- A drone's battery drops through this upper frame skin and rests on it.
- Datum: craft centre, x aft, y right; mirrored in y unless signed.
- Arm roots, 56 wide, axes through (348, ±261), 37.5° from y: M5 at 69 and 99 inboard, 8 mm pin at 84.
- Side beams, y ±205: M5 at x 68, 96, 150, 194, 254; 8 mm pin at 172.
- Cross beams, x 130.5 and 291.5: M5 at y ±90.
- Blocks: M5 at x 198 and 250, y ±185; x 185 and 237, y -128.5.
- Battery: 140 x 236, centred at x 211; ledges reach y ±126.
- Battery hook: 24 wide, x 211, out to y +135; its guide has M4 at x 184 and 238, y +131.
- Above: M3 at (305, ±40); M4 at (384, ±50) and (397, ±132).
- Lead bundles pass at (347, ±106).
- Loads: 4.2 kN in-plane per root; 13.4 kg battery.
- 200 yearly.

The battery decides the middle of this plate. Its opening is 141 x 244 mm: 0.5 mm clear fore and aft, and narrow enough across for the ledges to rest on 4 mm of deck. A notch 28 mm wide runs out to y 136, so the plate can be lowered over the hook, which then has room to spring back.

The plate is 3 mm 6061-T6, cut by laser and then drilled. If one 8 mm pin takes a root's whole 4.2 kN, its hole sees 4,200 / (8 x 3) = 175 MPa, which the alloy bears; the screws help by clamping.

Sheet this thin gives an M4 screw only four turns of thread. The M4 points above therefore get 5.4 mm holes for clinch nuts, while the light M3 screws use threads in the sheet. Lead bundles pass through two 56 x 44 mm windows with 10 mm corners. Two further slots, 120 x 26 mm, flank the battery.

CAD program (CadQuery, mm):

```python
"""Upper tail deck."""

import math
import cadquery as cq

ARM_ANGLE = 37.5  # from the cross axis
HINGE_X = 348
HINGE_Y = 261
SLEEVE_D = 56
DECK_HI = 720
DECK_T = 3
DECK_TOP = DECK_HI + DECK_T
BEAM_W = 20
BEAM_Y = 205
CROSS_HOLE_Y = 90
CROSS_XS = (130.5, 291.5)
CELL_X = 82
CELL_PITCH = 28
CELL_HOLE_XS = [CELL_X + side * CELL_PITCH / 2 for side in (-1, 1)]
DECK_EDGE_S, TAIL_DECK_TIP, WING_HOLE_X = -62, 428, 150
TAIL_WING_X = 56
DOWEL_D = 8
BEAM_DOWEL_X = 172
BLOCK_PITCH = 52
ROOT_TOP_HOLES, ROOT_TOP_DOWELS = [(-69, 0), (-99, 0)], [(-84, 0)]
SKID_X = -18
SKID_HALF = 242
LEG_FLANGE_PITCH = 60
COVER_WALL = 2
COVER_DRAFT = 3
COVER_TOOL_Z = 621
FACET_S = -51
COVER_SCREW_T = 117
TAB_T = 2
TAB_HOLE = 14
BATTERY_X = 211
BAY_Y = 122
GUIDE = (80, 118.5, 138)
GUIDE_SCREW = (27, 131)
HOOK_W = 24
SOCKET_X = 298
SOCKET_SIZE = (26, 70, 25)
SOCKET_EAR_X = 7
BUS_LUG_Y = 50
CARRIER_SCREW_X = 384
EAR = 5
LOOM_WINDOW = (56, 44)
LOOM_WINDOW_AT = (347, 106)
CLEAR = {4: 4.5, 5: 5.5}
CLINCH = {4: (5.4, 7.9)}  # self-clinching nuts: shank, body
SIDES = (-1, 1)


def sin(a):
    return math.sin(math.radians(a))


def cos(a):
    return math.cos(math.radians(a))


def tan(a):
    return math.tan(math.radians(a))


def on_arm(s, t):
    """The plan position of a point of the rear right arm; t counts toward the centre line."""
    return (HINGE_X + s * sin(ARM_ANGLE) + t * cos(ARM_ANGLE), HINGE_Y + s * cos(ARM_ANGLE) - t * sin(ARM_ANGLE))


def across_arm(y, s):
    """Where the line square to that arm at s crosses y."""
    return (HINGE_X + (s - (y - HINGE_Y) * cos(ARM_ANGLE)) / sin(ARM_ANGLE), y)


def beside_root(y):
    """Where the outer side of that arm's root crosses y."""
    x0, y0 = on_arm(0, -SLEEVE_D / 2)
    return (x0 + (y - y0) * tan(ARM_ANGLE), y)


def both_sides(half):
    return [*half, *[(x, -y) for x, y in half[::-1] if y]]


LEG_X = SKID_X + SKID_HALF
LEG_HOLE_XS = [LEG_X + side * LEG_FLANGE_PITCH / 2 for side in SIDES]
BEAM_HOLE_XS = [*CELL_HOLE_XS, WING_HOLE_X, *LEG_HOLE_XS]
BLOCK_HOLE_XS = (-BLOCK_PITCH / 2, BLOCK_PITCH / 2)
BLOCKS = [(LEG_X, side * (BEAM_Y - BEAM_W)) for side in SIDES] + [(BATTERY_X, -GUIDE[1] - BEAM_W / 2)]


def root_holes(holes):
    return both_sides([on_arm(s, t) for s, t in holes])


def pairs(xs, y):
    return [(x, side * y) for x in xs for side in SIDES]


def facet_s(z, inset=0):
    """Where a cover's slanted face crosses its arm, at height z."""
    return FACET_S - inset - (z - COVER_TOOL_Z) * tan(COVER_DRAFT)


TAB_S = facet_s(DECK_TOP + TAB_T, COVER_WALL)
GUIDE_SCREWS = [(BATTERY_X + side * GUIDE_SCREW[0], GUIDE_SCREW[1]) for side in SIDES]
BLOCK_SCREWS = [(x + along_x, y) for x, y in BLOCKS for along_x in BLOCK_HOLE_XS]
SOCKET_SCREWS = pairs([SOCKET_X + SOCKET_EAR_X], SOCKET_SIZE[1] / 2 + EAR)
CARRIER_SCREWS = pairs([CARRIER_SCREW_X], BUS_LUG_Y)

FRAME = root_holes(ROOT_TOP_HOLES) + pairs(BEAM_HOLE_XS, BEAM_Y) + pairs(CROSS_XS, CROSS_HOLE_Y)
NUTS = root_holes([(TAB_S - TAB_HOLE, COVER_SCREW_T)]) + CARRIER_SCREWS
DOWELS = root_holes(ROOT_TOP_DOWELS) + pairs([BEAM_DOWEL_X], BEAM_Y)


def window(places, length, width, radius):
    return (
        cq.Workplane("XY")
        .pushPoints(places)
        .rect(length, width)
        .extrude(DECK_T)
        .edges("|Z")
        .fillet(radius)
    )


outer, inner = BEAM_Y + BEAM_W / 2, BEAM_Y - BEAM_W / 2
back = CROSS_XS[0] - BEAM_W / 2
half = [
    (TAIL_DECK_TIP, 50),
    across_arm(120, DECK_EDGE_S),
    on_arm(DECK_EDGE_S, -SLEEVE_D / 2),
    beside_root(outer),
    (TAIL_WING_X, outer),
    (TAIL_WING_X, inner),
    (back, inner),
]
points = both_sides(half)
outline = cq.Sketch().polygon([*points, points[0]]).vertices().fillet(3)

hook_y = GUIDE[2] - 2
plate = (
    cq.Workplane("XY")
    .placeSketch(outline)
    .extrude(DECK_T)
    .cut(window(pairs([BATTERY_X], 157), 120, 26, 10))
    .cut(window(both_sides([LOOM_WINDOW_AT]), *LOOM_WINDOW, 10))
    .cut(window([(BATTERY_X, 0)], CROSS_XS[1] - CROSS_XS[0] - BEAM_W, 2 * BAY_Y, 3))
    .cut(window([(BATTERY_X, hook_y / 2)], HOOK_W + 4, hook_y, 2))
)

for d, places in (
    (CLEAR[5], FRAME + BLOCK_SCREWS),
    (CLEAR[4], GUIDE_SCREWS),
    (3, SOCKET_SCREWS),
    (CLINCH[4][0], NUTS),
    (DOWEL_D, DOWELS),
):
    plate = plate.faces(">Z").workplane(origin=(0, 0, DECK_T)).pushPoints(places).hole(d)

result = plate
```
